The rotating bell of an outrunner motor hangs from this cap, which joins a steel can to the shaft and must also draw cooling air out of the motor. Take the can's rear edge as datum. The can is 50 mm across and has a 47 mm bore; inside it, fourteen magnets 8 mm wide end 4.5 mm before the datum. The shaft's seat is 8.03 mm in diameter and ends 9 mm behind; its two opposite flats for set screws, 6 mm long, are centred 4.2 mm behind. A 10.5 mm washer on the rear bearing has its face 2.5 mm before the datum and needs 0.08 mm of play. Fixed coils reach to 0.5 mm before it, outside a radius of 11 mm. A propeller carrier with a 12 mm pilot bore and four M3 screws on an 18 mm circle, entering 6 mm, bolts on behind. The cap may reach 10 mm behind the datum. It carries 1.9 N·m and 60 N of thrust at 8,880 rpm. Yearly need: 5,000.

Torque and thrust are modest and the cap spins, so it is light 6061-T6. Spigot and bore are turned in one chucking, which keeps the can running true to the shaft. Milling, drilling and anodising follow.

The 47.05 mm spigot presses into the can with 0.05 mm of interference. Fingers 1.5 mm long at its end space the magnets, and the seats between them stop the magnets at the right depth. The 8.00 mm bore grips the shaft by 0.03 mm. It ends at a 6.5 mm hole, which stops the shaft and lets it be pressed out.

Eight notches, 8.5 mm wide and 5.2 mm deep, open into a ring channel above the coils and throw air outward like a fan. Two opposite notches also give access to M3 set screws, a balanced pair. The carrier holes lie inside the ring of coils, so a long screw misses the copper.

The part in CadQuery (millimetres):

```python
"""End cap. Stations (_Z) run along the shaft from the motor's mounting face toward the rear; the can's rear edge, the datum, is at CAP_Z = 51."""

import cadquery as cq

MOTOR_R = 25
EDGE = 0.3  # edge break and lead-in
LEAD_IN = 0.5
TUBE_END_Z = 48
WASHER_OD = 10.5
WASHER_T = 0.5
END_PLAY = 0.08
CORE_Z = 17.5
CAN_Z = 11
CAN_L = 40
CAN_BORE = 47
POLES = 14
MAGNET_W, MAGNET_L = 8, 30
MAGNET_Z = CORE_Z - 1  # the core draws the bell back against its circlip, so that it doesn't rattle
CAP_Z = CAN_Z + CAN_L
CAP_FACE_Z = 58.5
CAP_BEVEL_R, CAP_BEVEL_Z = 24, 56.4
BOSS_D, BOSS_Z = 12, 61
NOTCHES = 8
NOTCH_W = 8.5
NOTCH_END_R = 13
NOTCH_Z = 53.3
NOTCH_EDGE = 0.8
SPIGOT_D = CAN_BORE + 0.05  # press fit in the can
SPIGOT_BORE_R = 22
MAGNET_SEAT_Z = MAGNET_Z + MAGNET_L
SPIGOT_Z = MAGNET_SEAT_Z - 1.5  # fingers between the magnets
MAGNET_SEAT_W = MAGNET_W + 0.2
VENT_R, VENT_Z = 15, 54  # ring channel that the notches open into
WEB_Z = 52
CAP_HUB_R = 7
NOSE_R = WASHER_OD / 2  # bears on the rear washer
NOSE_Z = TUBE_END_Z + WASHER_T + END_PLAY
NOSE_H = 1
CAP_BORE = 8
PUSH_HOLE = 6.5  # leaves a stop for the shaft and lets it be pressed out
CARRIER_PCD = 18
CARRIER_COUNT = 4
CARRIER_THREAD = 3
CARRIER_ANGLE = 180 / CARRIER_COUNT
SET_SCREW_D = 3
SET_SCREW_Z = 55.2
SET_SCREW_ANGLES = (0, 180)  # opposite, so that the bell stays in balance
SHAFT_END_Z = 60


def radial_slots(z, end, width):
    """Outlines of the slots that run from a round inner end out through the rim."""
    return (
        cq.Workplane("XY", origin=(0, 0, z))
        .polarArray(end + MOTOR_R / 2, 0, 360, NOTCHES)
        .slot2D(MOTOR_R, width)
    )


bore_r, boss_r, spigot_r = CAP_BORE / 2, BOSS_D / 2, SPIGOT_D / 2
cap = (
    cq.Workplane("XZ")
    .polyline([
        (bore_r + EDGE, NOSE_Z), (NOSE_R, NOSE_Z), (NOSE_R, NOSE_Z + NOSE_H), (CAP_HUB_R, NOSE_Z + NOSE_H), (CAP_HUB_R, WEB_Z), (VENT_R, WEB_Z),
        (VENT_R, VENT_Z), (SPIGOT_BORE_R, VENT_Z), (SPIGOT_BORE_R, SPIGOT_Z), (spigot_r - EDGE, SPIGOT_Z), (spigot_r, SPIGOT_Z + 2 * LEAD_IN),
        (spigot_r, CAP_Z), (MOTOR_R, CAP_Z), (MOTOR_R, CAP_BEVEL_Z), (CAP_BEVEL_R, CAP_FACE_Z), (boss_r, CAP_FACE_Z),
        (boss_r, BOSS_Z - EDGE), (boss_r - EDGE, BOSS_Z), (PUSH_HOLE / 2, BOSS_Z), (PUSH_HOLE / 2, SHAFT_END_Z), (bore_r, SHAFT_END_Z),
        (bore_r, NOSE_Z + EDGE),
    ])
    .close()
    .revolve(360, (0, 0, 0), (0, 1, 0))
)

# notches: fan blades and air outlets, their edges broken
cap = cap.cut(radial_slots(NOTCH_Z, NOTCH_END_R, NOTCH_W).extrude(CAP_FACE_Z - NOTCH_Z))
cap = cap.cut(
    radial_slots(CAP_FACE_Z, NOTCH_END_R - NOTCH_EDGE, NOTCH_W + 2 * NOTCH_EDGE).extrude(-NOTCH_EDGE, taper=45)
)

# seats that space the magnets and stop them
cap = cap.cut(
    cq.Workplane("XY", origin=(0, 0, SPIGOT_Z))
    .polarArray(SPIGOT_BORE_R, 0, 360, POLES)
    .rect(MAGNET_SEAT_W / 2, MAGNET_SEAT_W)
    .extrude(MAGNET_SEAT_Z - SPIGOT_Z)
)

# propeller carrier holes
cap = (
    cap.copyWorkplane(cq.Workplane("XY", origin=(0, 0, CAP_FACE_Z)))
    .polarArray(CARRIER_PCD / 2, CARRIER_ANGLE, 360, CARRIER_COUNT)
    .cskHole(CARRIER_THREAD, CARRIER_THREAD + 2 * EDGE, 90, CAP_FACE_Z - WEB_Z)
)

# set screw holes, from the ends of two notches
set_screw_hole = cq.Workplane("YZ", origin=(0, 0, SET_SCREW_Z)).circle(SET_SCREW_D / 2).extrude(VENT_R)
for angle in SET_SCREW_ANGLES:
    cap = cap.cut(set_screw_hole.rotate((0, 0, 0), (0, 0, 1), angle))

result = cap
```
